The front end of a thumb drive's screw needs a support on the thumb bar. Datum: the screw's axis, and the face of your part that looks towards the motor.

A thrust bearing, 8 mm outside and 3.5 mm long, must sit flush with that face. Ahead of it comes a bush, 4.5 mm outside and 3 mm long. The screw ends 6.8 mm ahead of the datum face and may show.

The bar's seat lies 6.5 mm below the axis. It begins at a 0.5 mm step in line with the datum face and ends 6.5 mm ahead; the bar there is 2.5 mm thick and may be drilled. Two moving links pass beside you, inner faces 11.2 mm apart.

The screw pushes forwards with 140 N if the drive jams, and at other times lifts with about 44 N. The thumb is close by, so sweat is likely. We make 20 devices a year, with one in each.

The links leave 11.2 mm, so the block is 11 mm wide. An 8 mm bearing then has 1.5 mm of wall on each side. The top is 5 mm above the axis, 1 mm over the bearing. At 6.5 mm long it ends level with the bar.

I mill it from 6061 and anodise it. Outline, bearing seat and bush bore come from one set-up, so they share an axis. The bush bore goes right through and lets the screw's end show.

Two M1.6 screws come up through the bar. They sit 4.8 mm ahead of the datum face, beyond the bearing's seat, with 0.5 mm of metal between. The step sets the block's place but can't hold a forward push, so the screws must. A 140 N push 6.5 mm above the seat tips the block about its front edge, 1.7 mm from the screws. That pulls about 270 N in each, or 210 MPa.

CAD program (OpenSCAD, mm):

```openscad
// Thumb front block. The origin is on the screw's axis, on its rear face.

$fn = 96;
eps = 0.01;

PITCH = 0.35;  // M1.6, ISO metric coarse
LEAD_IN = 0.3;
THUMB_SPAN = 26.5;
BEARING_OD = 8;
BEARING_B = 3.5;
BUSH_OD = 4.5;
BLOCK_H = 12;
BLOCK_SEAT = 0.5;
RAIL_W = 11;
FRONT_L = 7;
BAR_FRONT = -3;
THUMB_BLOCK_X = 30;
THUMB_FRONT_SCREW = [-1.3, 3.5];
THUMB_FRONT_TOP = 5;

THUMB_FRONT_X = THUMB_BLOCK_X - THUMB_SPAN;

sole = -BLOCK_H / 2 - BLOCK_SEAT;
front = BAR_FRONT - THUMB_FRONT_X;

// A hole up from a face at z = 0; mouth is the diameter of a 90 degree countersink.
module hole(d, depth, mouth = 0) {
    translate([0, 0, -eps])
        cylinder(h = depth + eps, d = d);
    if (mouth > 0)
        translate([0, 0, -eps])
            cylinder(h = (mouth - d) / 2 + 2 * eps, r1 = mouth / 2 + eps, r2 = d / 2 - eps);
}

// A blind thread with room for the screw's tip and the tap's.
module tapped(d, engaged) {
    hole(d, engaged + 1.6 * PITCH);
    hole(d - PITCH, engaged + 3.2 * PITCH);
}

// Seats for a thrust bearing and its bush, H7.
module bearing_seat(depth = BEARING_B) {
    hole(BEARING_OD, depth, mouth = BEARING_OD + 2 * LEAD_IN);
    hole(BUSH_OD, FRONT_L);
}

difference() {
    translate([front, -RAIL_W / 2, sole])
        cube([-front, RAIL_W, THUMB_FRONT_TOP - sole]);

    rotate([0, -90, 0])
        bearing_seat();

    for (side = [-1, 1])
        translate([THUMB_FRONT_SCREW[0] - THUMB_FRONT_X, side * THUMB_FRONT_SCREW[1], sole])
            tapped(1.6, 2.5);
}
```
